Six cables pass through the middle of an oil-filled robot reducer. Something must keep the oil away from them.

Datum: the reducer's output face, which stands still; distances run into the reducer.

- Output face: a recess 76 mm in diameter and 3 mm deep, with an O-ring in its floor. A casting with a 71 mm hole closes over it.
- The reducer's bore is 63 mm. Its input sleeve turns round this part at about 1,000 rpm.
- At the far end a 60 mm shaft lip seal sits from 114 to 122 mm. It turns with the housing at up to 175°/s. Beyond it is a 64 mm bore down to 134 mm.
- The cables need a clear way of 48 mm and twist by ±180°, so they must not meet a sharp edge.
- The part must not turn or leak.
- 200 a year are needed.

The lip seal fixes the outside at 60 mm, and the cables want at least 48 mm inside. I turn the part from 42CrMo4 tube with a 54 mm bore. The 3 mm wall leaves room for the cables and is stiff enough to stay round under the lip, and alloy steel resists the lip's wear. Turning leaves a fine spiral that can pump oil past the lip, so the outside must also be plunge-ground to Ra 0.2 to 0.8 µm where the seal sits.

Outside, 1.5 mm stays free to the spinning input sleeve. The tube is 130 mm long, so it ends 8 mm beyond the seal and the lip runs on the full diameter.

A flange 3 mm thick and 75.9 mm wide fills the recess and presses on the O-ring. The casting shuts it in by about 2.5 mm all round, so it needs no screws, and retaining compound stops it from turning.

The seal end tapers down to 56 mm over the last 5 mm. A short 1.5 mm taper down to 58.8 mm would not do: the free lip of a 60 mm seal is about that size, so it could catch on the end and be cut. The full diameter still ends 3 mm beyond the seal, and a flat rim 0.5 mm wide is left between the taper and the bore's chamfer. The flange end of the bore has a 2 mm bevel for the cables.

CAD program (build123d, mm):

```python
"""Cable tube 1."""

import math
from build123d import *

LEAD = 0.5  # lead-in chamfer
PLAY = 0.04  # gap all round between the flange and its recess
TUBE_1 = (60, 54, 130)
TUBE_FLANGE = (8, 3)  # width, thickness
TUBE_TAPER = (2, 5)  # depth, length: it opens the seal's lip
AXES = {"X": Vector(1, 0, 0), "Y": Vector(0, 1, 0), "Z": Vector(0, 0, 1)}


def point(axis, level, u=0, v=0):
    return Vector({"X": (level, u, v), "Y": (u, level, v), "Z": (u, v, level)}[axis])


def outline(corners):
    """A sketch of straight lines with rounded corners."""
    tips, turns = [Vector(c[0], c[1]) for c in corners], []
    for k, (tip, corner) in enumerate(zip(tips, corners)):
        radius = corner[2] if len(corner) > 2 else 0
        back, on = (tips[k - 1] - tip).normalized(), (tips[(k + 1) % len(tips)] - tip).normalized()
        half = math.radians(back.get_angle(on)) / 2
        if radius and half < 1.57:
            run = radius / math.tan(half)
            turns.append((tip + back * run, tip + (back + on).normalized() * (radius / math.sin(half) - radius), tip + on * run))
        else:
            turns.append((tip,))
    edges = []
    for turn, following in zip(turns, turns[1:] + turns[:1]):
        if len(turn) == 3:
            edges.append(Edge.make_three_point_arc(*turn))
        edges.append(Edge.make_line(turn[-1], following[0]))
    return Face(Wire(edges))


def turned(axis, profile, centre=(0, 0), mode=Mode.ADD):
    """Revolves a profile about an axis."""
    origin, radial = point(axis, 0, *centre), Vector(0, 0, -1) if axis != "Z" else AXES["X"]
    plane = Plane(origin, radial, radial.cross(AXES[axis]))
    return revolve(plane * outline(profile), Axis(origin, AXES[axis]), mode=mode)


def tube_profile(outside, bore, length):
    """A cable tube: its flange is shut in between the reducer and the casting, and its other end runs in a lip seal."""
    r, inner, rim = outside / 2, bore / 2, outside / 2 + TUBE_FLANGE[0] - PLAY
    return ((inner + 2, 0), (rim, 0), (rim, TUBE_FLANGE[1]), (r, TUBE_FLANGE[1]), (r, length - TUBE_TAPER[1]), (r - TUBE_TAPER[0], length), (inner + LEAD, length), (inner, length - LEAD), (inner, 2))


size = TUBE_1
profile = tube_profile(*size)

with BuildPart() as piece:
    turned("Z", profile)

result = piece.part
```
